This part is the backbone of an LC plug: it backs the ferrule spring and carries the cord's load into the front housing. From the plug's nose, the housing's bore runs from 6.0 mm (3.3 mm wide) to 12.1 mm (3.4 mm), with side windows 2.0 mm wide at 7.8 to 9.1 mm. A slit 1.2 mm wide along the housing's underside, from 4.0 mm to its rear end, lets it spread as this part is pushed in. The ferrule carrier, a hexagon 2.5 mm across flats, must stop at 6.2 mm. Its spring, 2.45 mm outside, is backed at 10.2 mm, and its 1.65 mm tail reaches 12.0 mm. A plastic body is moulded round this part from 12.3 to 20.5 mm and must not slip. A ring crimps the cord's yarn on from 21.5 to 26 mm. Loads are 44 N along the cord with 5.5 N from the spring, and 15 N sideways at 30.5 mm; 400,000 are made yearly.

So slim a tube with a side load needs metal, so it is turned from free-cutting brass and nickel plated.

It is 3.25 mm in diameter, to fit the 3.3 mm bore, and runs 5.9 mm into the housing. The spring's pocket is 2.55 mm wide and 4 mm deep. That leaves a wall of 0.35 mm, so the pocket ends 1.9 mm inside the housing, where the bore supports it. Behind it the bore is 1.85 mm and the wall 0.7 mm.

Two milled lugs, 4.0 mm across, snap into the windows. They bear on 1.1 mm²: 49.5 N / 1.1 mm² = 45 MPa on the plastic.

Four grooves, 0.2 mm deep, give hold: two in the moulding and two under the yarn. The first is the weakest place: 15 N x 16.9 mm / 1.87 mm³ = 136 MPa, about half of what half-hard brass yields at, and the moulding backs it.

The part in CadQuery (millimetres):

```python
"""LC post. Seats the spring, and carries the cord's pull and side pull into the frame. Its knurl, which keys it in the moulding, is drawn plain"""

import math

import cadquery as cq

EDGE = 0.15  # chamfer on noses and turned ends
LC_HEX_TO = 5.2
LC_FLOAT = 1
LC_SPRING = dict(wire=0.35, outer=2.45, active_coils=7, free_length=7.2, fitted_length=5)  # 5.5 N mated
POST_FROM, LC_POCKET_D, LC_POCKET_TO = LC_HEX_TO + LC_FLOAT, 2.55, LC_HEX_TO + LC_SPRING["fitted_length"]  # the pocket ends well inside the frame
POST_D, POST_BORE_D, POST_TO, POST_GROOVE_D, POST_GROOVE_W = 3.25, 1.85, 26, 2.85, 0.8
POST_GROOVES = (13.6, 18.2, 22.4, 24.2)
POST_LUG_D, LC_LUGS = 4, dict(shank=POST_D, cutter=1, span=75)
LC_WINDOW_FROM = 7.8
LC_WINDOW_TO = 9.1


def spun(profile):
    """Revolves corners (diameter, z) about the plug's axis."""
    return cq.Workplane("XZ").polyline([(d / 2, z) for d, z in profile]).close().revolve(360, (0, 0, 0), (0, 1, 0))


def solid(contour):
    """Revolves a contour that is closed along the axis."""
    return spun([(0, contour[0][1]), *contour, (0, contour[-1][1])])


def lug_cuts(shank, cutter, span, start, end):
    """The cutter's way round both sides of a collar, of which two lugs are left; the cutter's centre stops span degrees short of its way round the other side, and its round ends cut further."""
    inner = shank / 2 + 0.01
    middle, outer = inner + cutter / 2, inner + cutter
    c, s = math.cos(math.radians(span / 2)), math.sin(math.radians(span / 2))
    tip_x, tip_y = middle * c + cutter / 2 * s, middle * s - cutter / 2 * c
    side = (
        cq.Workplane("XY", origin=(0, 0, start))
        .moveTo(inner * c, inner * s)
        .threePointArc((0, inner), (-inner * c, inner * s))
        .threePointArc((-tip_x, tip_y), (-outer * c, outer * s))
        .threePointArc((0, outer), (outer * c, outer * s))
        .threePointArc((tip_x, tip_y), (inner * c, inner * s))
        .close()
        .extrude(end - start)
    )
    return side.union(side.mirror("XZ"))


POST = [(POST_D - EDGE, POST_FROM), (POST_D, POST_FROM + EDGE), (POST_D, LC_WINDOW_FROM + 0.1), (POST_LUG_D, LC_WINDOW_TO - 0.25), (POST_LUG_D, LC_WINDOW_TO),
        (POST_D, LC_WINDOW_TO), (POST_D, POST_TO - 2 * EDGE), (POST_D - 4 * EDGE, POST_TO)]

post = solid(POST)
for z in POST_GROOVES:  # two anchor it in the moulding, two hold the yarn
    post = post.cut(spun([(POST_GROOVE_D, z), (POST_D, z), (POST_D, z + POST_GROOVE_W), (POST_GROOVE_D, z + POST_GROOVE_W)]))
post = post.faces(">Z").workplane().hole(POST_BORE_D)
post = post.faces("<Z").workplane().hole(LC_POCKET_D, LC_POCKET_TO - POST_FROM)
post = post.cut(lug_cuts(**LC_LUGS, start=LC_WINDOW_FROM, end=LC_WINDOW_TO))  # for the frame's windows

result = post
```
